This is the backbone of a small two-finger gripper. It carries the servo, the cranks and the fingers. The datum is the middle of its thickness, halfway between the two crank axes; y points to the fingertips.

- Cranks turn at x = ±14.25, y = 0, on the front. The left one has a 5.7 mm pivot; the right one sits on a servo horn, 19.8 mm across, which reaches into the plate from behind.
- Two inner links on each face pivot at x = ±5, y = 19, on 5.7 mm spigots.
- The pivots are made for a plate 4 mm thick.
- Servo: flange face 9.8 mm behind the datum; holes at x = 28.25 and −19.75, y = ±5, for 2.9 mm tapping screws.
- Wrist mount: a 4.1 mm slot whose floor is at y = −22.5, with M3 bolts at x = ±5.2, y = −18.7.
- Attachment: two holes in the front edge, at x = ±5, y = 24, 1.6 mm across and 1 mm deep.
- Load 0.5 kg; servo torque 0.8 N m at stall. 2,000 a year.

Pivot holes, servo bosses and screw pilots all belong to one piece, so I mould it in PA6-GF30. It comes from the tool finished, and the glass keeps the crank centres stiff.

The plate is 4 mm thick, as the pivots and the wrist slot need, and parts in its middle plane with 1° of draft each way. The pivot holes are 5.8 mm, which gives the spigots 0.1 mm of play.

Four bosses reach back 7.8 mm to the servo's flange. Their pilots run on through the plate, so the screws bite deeper than the bosses alone would allow. At stall the flange pushes with 0.8 / 0.048 = 17 N at each end.

The horn turns in an opening with at least 0.3 mm round it. The outline narrows toward the wrist and spreads into side tabs only where the bosses stand. The right tab's edges lie at y = ±8.2, because the roots of its two bosses reach ±8.1; edges at ±8 would fall 0.1 mm short and make an undercut in the tool. Two shallow holes in the front edge take an attachment and need a slide.

The model, in build123d:

```python
"""Gripper plate. Here y counts from the wrist pitch axis, 82.5 mm behind the brief's datum."""

from build123d import *

SHEET = 1.5
SERVO_SEAT = 12.5
HORN_FACE = 19.5
HORN_D = 19.8
WRIST_FRONT = 52
ROLL_SERVO_Z = WRIST_FRONT - SHEET - SERVO_SEAT
ROLL_FACE = ROLL_SERVO_Z + HORN_FACE
GRIP_T, GRIP_GAP, DRAFT = 4, 0.2, 1
FOOT_T = 2.5
FOOT_BOLT_X, FOOT_BOLT_Y = 5.2, 63.8
MODULE = 1.5
TEETH = 19
GEAR_X, GEAR_Y = MODULE * TEETH / 2, 82.5
LINK_OFFSET = (-9.25, 19)  # from the crank's pivot to the inner link's
PIVOT_HOLE = 5.8
SPIGOT_BORE = 3.2
PALM_Y, PALM_TOP, PALM_TAB = ROLL_FACE + FOOT_T, 106.5, 32
PALM_EDGE = [(9.5, PALM_Y), (16.5, 68.5), (25, 74.3), (PALM_TAB, 74.3), (PALM_TAB, 90.7), (25, 90.7), (8, PALM_TOP),  # the right tab reaches past its bosses' roots
             (-8, PALM_TOP), (-24, 90.5), (-24, 74.5), (-16.5, 68.5), (-9.5, PALM_Y)]
PALM_HOLES = [(0, 71, 4.2), (0, 93, 5)]
PALM_EDGE_HOLE_X, PALM_EDGE_HOLE_D, PALM_EDGE_HOLE_L = 5, 1.6, 1
CRANK_Z = GRIP_T / 2 + GRIP_GAP
JAW_SERVO_X = (-30, 10)
JAW_FLANGE_Z = -12
JAW_HOLES = (48, 10)
JAW_SERVO_MID = sum(JAW_SERVO_X) / 2
BOSS_D, TAPPING_PILOT = 6.2, 2.4
HIGH = (Align.CENTER, Align.CENTER, Align.MAX)


def both_sides(points):
    return [(x, side * y) for x, y in points for side in (1, -1)]


JAW_SCREWS = both_sides([(JAW_SERVO_MID + side * JAW_HOLES[0] / 2, JAW_HOLES[1] / 2) for side in (1, -1)])
INNER_PIVOT = (GEAR_X + LINK_OFFSET[0], GEAR_Y + LINK_OFFSET[1])


def holes(rows):
    with BuildSketch() as sketch:
        for x, y, d in rows:
            with Locations((x, y)):
                Circle(d / 2)
    return sketch.sketch


def mirrored_holes(rows):
    return [(side * x, y, d) for x, y, d in rows for side in (1, -1)]


THROUGH = 60


def palm_edge_holes():
    """The floors of two holes in the plate's front edge, for an attachment."""
    return Plane.XZ.offset(PALM_EDGE_HOLE_L - PALM_TOP) * holes(mirrored_holes([(PALM_EDGE_HOLE_X, 0, PALM_EDGE_HOLE_D)]))


servo = [(GEAR_X + x, GEAR_Y + y) for x, y in JAW_SCREWS]
boss_h = -(CRANK_Z + JAW_FLANGE_Z) - GRIP_T / 2
with BuildPart() as part:
    with BuildSketch() as sketch:
        Polygon(*PALM_EDGE, align=None)
        fillet(sketch.vertices(), 2.5)
    extrude(amount=GRIP_T / 2, both=True, taper=DRAFT)
    with Locations(*[(x, y, -GRIP_T / 2) for x, y in servo]):
        Cone(BOSS_D / 2 - 0.15, BOSS_D / 2, boss_h, align=HIGH)
    with Locations((GEAR_X, GEAR_Y)):
        Cone(HORN_D / 2 + 0.3, HORN_D / 2 + 0.4, GRIP_T, mode=Mode.SUBTRACT)
    pivots = mirrored_holes([(*INNER_PIVOT, PIVOT_HOLE), (FOOT_BOLT_X, FOOT_BOLT_Y, SPIGOT_BORE)]) + [(-GEAR_X, GEAR_Y, PIVOT_HOLE)]
    extrude(holes(pivots + PALM_HOLES), GRIP_T, both=True, mode=Mode.SUBTRACT)
    with Locations(*[(x, y, GRIP_T / 2) for x, y in servo]):
        Cone(TAPPING_PILOT / 2 + 0.05, TAPPING_PILOT / 2 - 0.05, GRIP_T + boss_h, align=HIGH, mode=Mode.SUBTRACT)
    extrude(palm_edge_holes(), -THROUGH, mode=Mode.SUBTRACT)

result = part.part
```
